This tube joins a drinking-water meter to the building's pipe. A loose union nut pulls it against a flat gasket, and undoing the nut frees the meter. Measure from the gasket's pipe-side face, positive toward the pipe.

- Pipe: 1-1/2 NPT female fitting (48.26 mm, 11.5 threads an inch, taper 1 : 16).
- Gasket: 43 mm bore, 56.4 mm outside, squeezed to 2.5 mm; it must stay centred. The meter's face is at −2.5, and the meter must lift out sideways.
- Nut: slips on from the pipe end. Lip bore 49 mm, lip 4.5 mm thick with wire ears 6 mm beyond it, 20.5 mm deep inside the lip, thread crests 56.66 mm across. It must slide back clear of the joint.
- Far end at most 87 mm from the datum.
- 16 bar, 100 gallons a minute, lead-free.
- 40,000 a year.

Lead-free phosphor bronze, cast hollow so that little metal is cut away, then turned all over.

The 56 mm flange passes the nut's thread crests and is 4 mm thick. A 42.9 mm pilot centres the gasket. It is 2 mm long, so it stops 0.5 mm short of the meter's face and the meter still lifts out sideways.

The tube is 48.26 mm outside and goes through the nut's lip. It reaches 63.5 mm. With some 17 mm screwed into the fitting, about 46 mm stays free; the nut slid back 14 mm, ears included, ends at 28.5 mm.

The 40 mm bore keeps the water at 5 m/s. It leaves about 2 mm under the thread's root near the tip, where 16 bar gives 1.6 × 20 / 2 = 16 MPa.

The model, in CadQuery:

```python
"""Tailpiece."""

import cadquery as cq

GASKET_BORE = 43
PILOT_D, PILOT_H = GASKET_BORE - 0.1, 2  # centres the gasket
PIPE_D = 48.26
PIPE_TAPER = 1 / 16
PIPE_TIP = 47.39
PIPE_CONE = (PIPE_D - PIPE_TIP) / PIPE_TAPER  # beyond it the crests are cut off by the pipe
TAIL_L, TAIL_BORE, FLANGE_D, FLANGE_T = 63.5, 40, 56, 4

r, tip = PIPE_D / 2, (PIPE_TIP + 1.5 * PIPE_TAPER) / 2
result = (
    cq.Workplane("XZ")
    .polyline([
        (TAIL_BORE / 2, -PILOT_H),
        (PILOT_D / 2, -PILOT_H),
        (PILOT_D / 2, 0),
        (FLANGE_D / 2, 0),
        (FLANGE_D / 2, FLANGE_T),
        (r, FLANGE_T),
        (r, TAIL_L - PIPE_CONE),
        (tip, TAIL_L - 1.5),
        (tip - 1.5, TAIL_L),
        (TAIL_BORE / 2, TAIL_L),
    ])
    .close()
    .revolve(360, (0, 0, 0), (0, 1, 0))
)
```
